Smoke from a cutting bed collects in a sheet-steel hopper and has to reach an exhaust port at the machine's rear. Design the pipe between them.

- The port is a horizontal tube, 152.4 mm outside and 149.4 mm inside, with a square inner end. The pipe starts 1 mm from it and must line up with it all round.
- From the port the pipe's axis climbs at 5° toward the hopper.
- The hopper wall is 1.52 mm sheet that slopes down at 35° toward the pipe's far end. The axis meets it 470 mm from the port. The wall has a fitted hole 152.8 mm across, measured square to the pipe.
- The far end must come through the wall all round, by 50 mm at most at its lowest point.
- It carries warm smoke and dust, and no load but its own weight.

Since the port is 152.4 mm tube with a 1.5 mm wall, I use the same S235 tube here. The bores then match, and there is no step for dust to settle on.

The pipe climbs at 5° and the port is level, so the port end is mitred by 5°. That keeps the 1 mm gap even all round.

At the hopper I leave the end square. Axis and wall meet at 5 + 35 = 40°, so the pipe's underside crosses the wall 76.2 / tan 40° = 91 mm beyond the axis, at 561 mm. A length of 590 mm along the axis brings the lowest edge about 29 mm through. The pipe can then be welded round the hole, and no steep cut has to follow the slope. The whole piece is two saw cuts.

The part in FreeCAD (millimetres):

```python
"""Rear duct."""

import FreeCAD as App
import Part
from FreeCAD import Vector

PORT_D = 152.4
PORT_WALL = 1.5
EXHAUST_RISE = 5
EXHAUST_LENGTHS = {"Front duct": 1950, "Rear duct": 590}
X = Vector(1, 0, 0)
Y = Vector(0, 1, 0)
ORIGIN = Vector(0, 0, 0)


def rod(d, start, way, length):
    return Part.makeCylinder(d / 2, length, start, way)


length = EXHAUST_LENGTHS["Rear duct"]

# its rear end is mitred to meet the exhaust port
tube = rod(PORT_D, Y * -length, Y, length + PORT_D)
tube = tube.cut(rod(PORT_D - 2 * PORT_WALL, Y * -length, Y, length + PORT_D))
beyond = Part.makeBox(2 * PORT_D, 2 * PORT_D, 2 * PORT_D, Vector(-PORT_D, 0, -PORT_D))
beyond.rotate(ORIGIN, X, EXHAUST_RISE)
tube = tube.cut(beyond)

result = tube
Part.show(result)
```
